Hung on the end of a balance beam, this weight adds 1000 g to the reading. Datum: its top face.

- 295 g complete with its hanging tab (3 g). A change of 0.1 g alters the reading by 0.34 g, so each one must be brought to mass after painting.
- The tab is steel, 1.5 mm thick and 12 mm wide. It has a T foot 18 mm wide and 3 mm high, whose shoulders pull from below at 3 mm under the top face.
- Two weights hang side by side with their axes 46 mm apart: 40 mm diameter at most, and 65 mm height at most.
- It also stands on the bench by itself, and gets knocked over.
- 20,000 a year, two for each balance.

Turning every weight to its exact mass would be slow, and paint would upset it again. So I make it about 5 g light and trim it with steel shot after painting.

It is turned from free-cutting steel bar to 37 mm in diameter and 57 mm high, which leaves 9 mm between neighbours. A 24 mm bore from below ends 3 mm under the top. The body then weighs about 278 g; tab and plug bring it to 290 g and the shot does the rest.

The bore also lets the tab in. Its foot passes the 24 mm and bears under the 3 mm roof, while its upper part comes out through a slot 1.6 mm wide. Glue in the slot keeps the tab from dropping into the bore when the weight stands.

At the bottom the bore opens to a 28 mm seat, 7.5 mm deep, for a pressed-in cup plug. The plug stays inside the base, so the weight stands on its own rim. The outer edges are rounded against knocks.

CAD program (CadQuery, mm):

```python
"""Large weight. z counts upward from the rim it stands on; the top face, the brief's datum, lies at z = 57."""

import cadquery as cq

WEIGHTS = {"large": (37, 57, 24), "small": (34, 41, 25.7)}  # diameter, height, and a bore that leaves them 5 g light
WEIGHT_ROOF = 3
CAP_D = 28
CAP_SEAT = 7.5
TAB_W = 12
TAB_T = 1.5
TAB_SLOT = (TAB_W + 0.6, TAB_T + 0.1)

size = "large"

d, height, bore = WEIGHTS[size]
weight = (
    cq.Workplane("XY")
    .circle(d / 2)
    .extrude(height)
    .faces(">Z").edges().fillet(1.5)
    .faces("<Z").edges().fillet(1)
    .faces("<Z").workplane()
    .cboreHole(bore, CAP_D, CAP_SEAT, depth=height - WEIGHT_ROOF)
    .faces("<Z").edges(cq.selectors.RadiusNthSelector(0)).chamfer(0.5)
    .faces(">Z").workplane()
    .slot2D(TAB_SLOT[0] + TAB_SLOT[1], TAB_SLOT[1])
    .cutBlind(-WEIGHT_ROOF)
)

result = weight
```
